- Job: the last length of a flexible guide along the back of a finger. It holds the shut end of an air bellows and passes its push and pull to the fingertip.
- Datum: the cloth surface under the bellows' last neck.
- Bellows: axis 14 mm up, neck 11 mm. The shut end is 10.6 mm across, straight from 1.2 to 4.5 mm forward, and ends at 7.5 mm.
- Guide strip: runs on without a joint from 8.4 mm behind, 16 mm wide and 1.5 mm thick. It bends up to 49° over the 9.9 mm between two ring feet.
- Fingertip: 2 mm cloth beneath, to which this part is held before the bellows goes in.
- Load: 24 N forward under pressure; back under vacuum an estimated 25 N, with the pull of the stretched bellows included.
- Worn on the hand; 150,000 a year.

One material has to bend as a strip and stand up as a cap. TPU of 85 Shore A does both: at 49° the strip strains by 6.5%. The cap is injection moulded in one piece with the rest of the guide.

A blind bore of 10.7 mm leaves 0.05 mm all round for glue. The 25 N pull then spreads over about 110 mm² of the bellows' side, or 0.23 MPa. Under pressure the bellows pushes on the bore's floor, which has about 4.5 mm of material in front of it. A 0.5 mm chamfer leads the tip in.

The cap is 16 mm long with a round top. A pocket 5.5 mm deep from below keeps the thick foot from sinking. Two 1.2 mm holes in the strip and a cross eye near the front take the sewing thread, so a needle never has to pierce the moulding.

The model, in CadQuery:

```python
"""Tip cap."""

import math
import cadquery as cq

ARCH = 81  # radius of the guides' underside with the folds packed
STEP = 12  # degrees from ring to ring
WEB = 1.5  # the strip between two rings, which bends and keeps its length
GUIDE_W = 16
RING_L, CAP_L = 7, 16
AXIS_H = 14  # bellows axis above the fabric
BORE, LEAD_IN = 10.7, 0.5  # it grips the bellows' necks by 3%
EDGE_R = 0.8
DRAFT, FACE_DRAFT = 0.7, 2  # of the guides' sides and of the rings' faces
TACK_OFF, TACK_SPAN, NEEDLE_D = 1.8, 9, 1.2  # a bar tack passes through the strip on each side of every ring
EYE_IN, EYE_H = 1.6, 2.2  # an end tack passes through an eye across each end of the guide
BOND = 0.05  # glue line
CORING_W, CORING_H = 10, 5.5  # pocket under each ring and cap
TIP_END = 7.5
HALF_RING = RING_L / 2
RING_PITCH = (2 * ARCH - WEB) * math.tan(math.radians(STEP / 2))
RING_FACE = HALF_RING - AXIS_H * math.tan(math.radians(FACE_DRAFT))  # at the bellows axis
TIP_FRONT = CAP_L - HALF_RING


def tan(angle):
    return math.tan(math.radians(angle))


def guide_section(start, end):
    """The round-topped outline of rings and caps, drawn along the finger."""
    half, lean, below = GUIDE_W / 2, tan(DRAFT), 4
    crown = half - AXIS_H * lean
    return (
        cq.Workplane("YZ", origin=(start, 0, 0))
        .moveTo(half + below * lean, -below)
        .lineTo(crown, AXIS_H)
        .tangentArcPoint((-crown, AXIS_H), relative=False)
        .lineTo(-half - below * lean, -below)
        .close()
        .extrude(end - start)
    )


def guide_post(rear, front):
    """A ring or cap before it is bored."""
    top = AXIS_H + GUIDE_W
    inset = top * tan(FACE_DRAFT)
    return (
        cq.Workplane("XZ")
        .polyline([(rear, 0), (rear + inset, top), (front - inset, top), (front, 0)])
        .close()
        .extrude(GUIDE_W, both=True)
        .intersect(guide_section(rear - 1, front + 1))
        .faces("<X or >X")
        .edges("not <Z")
        .fillet(EDGE_R)
    )


rear, front = -HALF_RING, TIP_FRONT

# the strip
strip = guide_section(-RING_PITCH / 2, 0).intersect(
    cq.Workplane().box(2 * RING_PITCH, 2 * GUIDE_W, WEB, centered=(True, True, False))
)

# What the mould forms from below: the corings and the holes for the bar tacks.
coring = (
    cq.Workplane(origin=((rear + front) / 2, 0, 0))
    .placeSketch(cq.Sketch().rect((front - rear - 1) / 2, CORING_W).vertices().fillet(1))
    .extrude(CORING_H, taper=2)
)
tacks = (
    cq.Workplane(origin=(rear - TACK_OFF, 0, 0))
    .rarray(1, TACK_SPAN, 1, 2)
    .circle(NEEDLE_D / 2)
    .extrude(WEB)
)

# One straight passage to the floor in the tip cap, with a lead-in
floor = TIP_END + BOND
rim = BORE + 2 * LEAD_IN
bore = (
    cq.Workplane("XZ", origin=(0, 0, AXIS_H))
    .polyline([
        (-RING_PITCH / 2, 0),
        (-RING_PITCH / 2, rim / 2),
        (-RING_FACE, rim / 2),
        (-RING_FACE + LEAD_IN, BORE / 2),
        (floor, BORE / 2),
        (floor, 0),
    ])
    .close()
    .revolve(360, (0, 0, 0), (1, 0, 0))
)

eye = (
    cq.Workplane("XZ")
    .moveTo(front - EYE_IN, EYE_H)
    .circle(NEEDLE_D / 2)
    .extrude(GUIDE_W, both=True)
)

result = guide_post(rear, front).union(strip).cut(coring).cut(tacks).cut(bore).cut(eye)
```
